A drill sharpening jig feeds the drill forward with a screw that slides but cannot turn. This finger wheel is the nut on that M6 × 1 screw. A second one, the same piece, locks the screw from behind, so 40,000 are needed a year.

- The feed wheel turns between two ears, 9.9 mm apart at the screw's axis. Each ear leans in by 1° toward the bottom. The gap's floor is 12.3 mm below the axis.
- A wave washer, 8.4 mm bore, 13 mm outside, 0.25 mm thick and 1.6 mm high when free, sits between wheel and front ear. It needs centring clear of the thread and must never be pressed flat.
- The lock wheel tightens on the rear ear, which has an 8.4 mm counterbore 0.95 mm deep at the screw's axis.
- Push along the screw: 40 N. Turned with one finger, in steps of 18° or less.
- Bright, hard-wearing finish.

One shape for both jobs means one die, and 40,000 a year justifies it. The wheel is cast in zinc, drilled and tapped M6, then plated with copper and nickel.

It is 23.4 mm across, which clears the floor by 0.6 mm. Against 40 N it needs only about 4 N at the rim. The 56 straight teeth, 0.45 mm deep, lie along the die's pull and give a grip for small steps.

The 13 mm hub backs the washer, and an 8 mm pilot in front of it centres the washer. The pilot is 0.8 mm long, so it meets the ear well before the 0.25 mm washer is flat. Overall length is 9.4 mm; with the ears' lean, 0.34 mm of end play remains before plating. On the lock wheel the pilot drops into the counterbore and the hub bears on the ear. The rear face is recessed to leave a 1.5 mm web.

The model, in FreeCAD:

```python
"""Wheel."""

import FreeCAD as App
import Part
from FreeCAD import Vector
from math import atan2, cos, degrees, radians, sin, tan

DRAFT = 1
WALL = 1.5  # web left by the rear recess
WHEEL_D, WHEEL_W, WHEEL_HUB, HUB_D, TEETH, TOOTH = 23.4, 7.6, 1, 13, 56, 0.45
PILOT_D = 8
PILOT_L = 0.8
TAP_D = 6  # Threads stand at their major diameter

O = Vector(0, 0, 0)
Z = Vector(0, 0, 1)


def polar(r, angle):
    return Vector(r * cos(radians(angle)), r * sin(radians(angle)), 0)


def outline(inset, z):
    """Tooth outline at height z, drawn in by inset, with a round root in each gap."""
    half = 180 / TEETH
    root_r = r - TOOTH
    spread = degrees(atan2(r * cos(radians(half)) - root_r, r * sin(radians(half))))
    tip_r = r - inset / cos(radians(spread + half))
    rise = Vector(0, 0, z)
    edges = []
    for i in range(TEETH):
        a = -half * (2 * i + 1)
        start, end = a + 180 - spread, a + 180 + spread
        root = polar(root_r, a) + rise
        edges += [
            Part.makeLine(polar(tip_r, a + half) + rise, root + polar(inset, start)),
            Part.makeCircle(inset, root, Z, start, end),
            Part.makeLine(root + polar(inset, end), polar(tip_r, a - half) + rise),
        ]
    return Part.Wire(edges)


def rings(shape, z):
    """Circular edges at height z."""
    return [e for e in shape.Edges if isinstance(e.Curve, Part.Circle) and abs(e.Curve.Center.z - z) < 1e-6]


machined = True

r, top = WHEEL_D / 2, WHEEL_W + WHEEL_HUB

# The teeth narrow from mid-width towards both ends, which stand clear of the wheel
reach = top
inset = reach * tan(radians(DRAFT / 2))
teeth = Part.makeLoft(
    [
        outline(inset, WHEEL_W / 2 - reach),
        outline(0.001, WHEEL_W / 2),  # all but sharp roots
        outline(inset, WHEEL_W / 2 + reach),
    ],
    True,
    True,
)

# Chamfered rim, hub and pilot; the rear face is recessed
rear = [(0, WHEEL_W - 1), (2, WHEEL_W - 1), (2.3, 0), (5, 0), (5.3, WHEEL_W - WALL), (r - 2.1, WHEEL_W - WALL), (r - 1.8, 0.3)]
rim = [(r - 0.9, 0.3), (r + 1, 2.2), (r + 1, WHEEL_W - 1.9), (r - 0.9, WHEEL_W)]
hub = [(HUB_D / 2 + 0.3, WHEEL_W), (HUB_D / 2, top), (0, top)]
profile = Part.makePolygon([Vector(x, 0, z) for x, z in [*rear, *rim, *hub, rear[0]]])
turned = Part.Face(profile).revolve(O, Z, 360)
turned = turned.makeFillet(0.5, rings(turned, WHEEL_W - 1))
turned = turned.makeFillet(1, rings(turned, WHEEL_W - WALL))

pilot = Part.makeCone(PILOT_D / 2, PILOT_D / 2 - PILOT_L * tan(radians(3 * DRAFT)), PILOT_L, Vector(0, 0, top))

wheel = teeth.common(turned).fuse(pilot)
if machined:
    wheel = wheel.cut(Part.makeCylinder(TAP_D / 2, top + PILOT_L + 2, Vector(0, 0, -1)))

result = wheel
Part.show(result)
```
